The body of a cargo drone is a flat box of two metal plates whose inner faces are 60 mm apart. This part keeps them apart above one end of the battery rack. Three M6 bolts pass down through the upper plate, this part and the lower plate into the rack's rail; measured from the part's middle they stand at 0 and ±120 mm on one straight line. Each bolt squeezes with about 8 kN. Five 16 kg batteries hang from two such places and from a few thin rods, and a landing at 2.5 g brings at most about 1 kN on each place. On one side a live terminal stands 15 mm from the bolts' line. The drone flies, so mass counts. Needed: 80 a year, for outdoor use at −10 to 45 °C.

The bolts' squeeze decides this part, since the hanging load is at most about 330 N a bolt. I mill it from 6061 bar as one spar, 270 × 60 × 15 mm, so that three spacers can't get lost or tip during assembly.

Each bolt runs in a 6.6 mm hole down a solid post. The middle post is 22 mm wide, which leaves 296 mm² round the hole, and 8 kN makes 27 MPa there. The 15 mm thickness leaves 4.2 mm beside each hole and keeps the face 7.5 mm from the live terminal.

Between the posts the bar does little, so I open two windows of 98 × 46 mm. They take out about 0.36 kg of the solid bar's 0.66 kg. Rims of 7 mm remain above and below to join the posts, and 10 mm corner radii let a stout cutter do the work.

The part in FreeCAD (millimetres):

```python
"""Cross spar."""

import FreeCAD as App
import Part
from FreeCAD import Vector

CLEAR = {3: 3.4, 4: 4.5, 5: 5.5, 6: 6.6, 8: 8.5, 10: 10.5, 12: 13}   # clearance holes
BEAM = 60
SPAR_T, SPAR_RIM = 15, 7
CROSS_SPAR_L, CROSS_SPAR_BOLTS = 270, (-120, 0, 120)


def holes(part, spots, d):
    """Holes through the whole piece, along z."""
    box = part.BoundBox
    return part.cut([Part.makeCylinder(d / 2, box.ZLength + 2, Vector(x, y, box.ZMin - 1))
                     for x, y in spots])


def spar_windows(bolts, height, thickness):
    windows = []
    for a, b in zip(bolts, bolts[1:]):
        w, h, t = b - a - 22, height - 2 * SPAR_RIM, thickness + 2
        window = Part.makeBox(w, t, h, Vector((a + b - w) / 2, -t / 2, -h / 2))
        corners = [e for e in window.Edges if e.BoundBox.YLength > t / 2]
        windows.append(window.makeFillet(10, corners))
    return windows


def spar(length, height, thickness, bolts, d):
    """A bar on edge along x that keeps two skins apart: bolts pass down through its posts, with windows between."""
    part = Part.makeBox(length, thickness, height, Vector(-length / 2, -thickness / 2, -height / 2))
    part = part.cut(spar_windows(bolts, height, thickness))
    return holes(part, [(x, 0) for x in bolts], CLEAR[d])


def make_cross_spar():
    return spar(CROSS_SPAR_L, BEAM, SPAR_T, CROSS_SPAR_BOLTS, 6)


result = make_cross_spar()
Part.show(result)
```
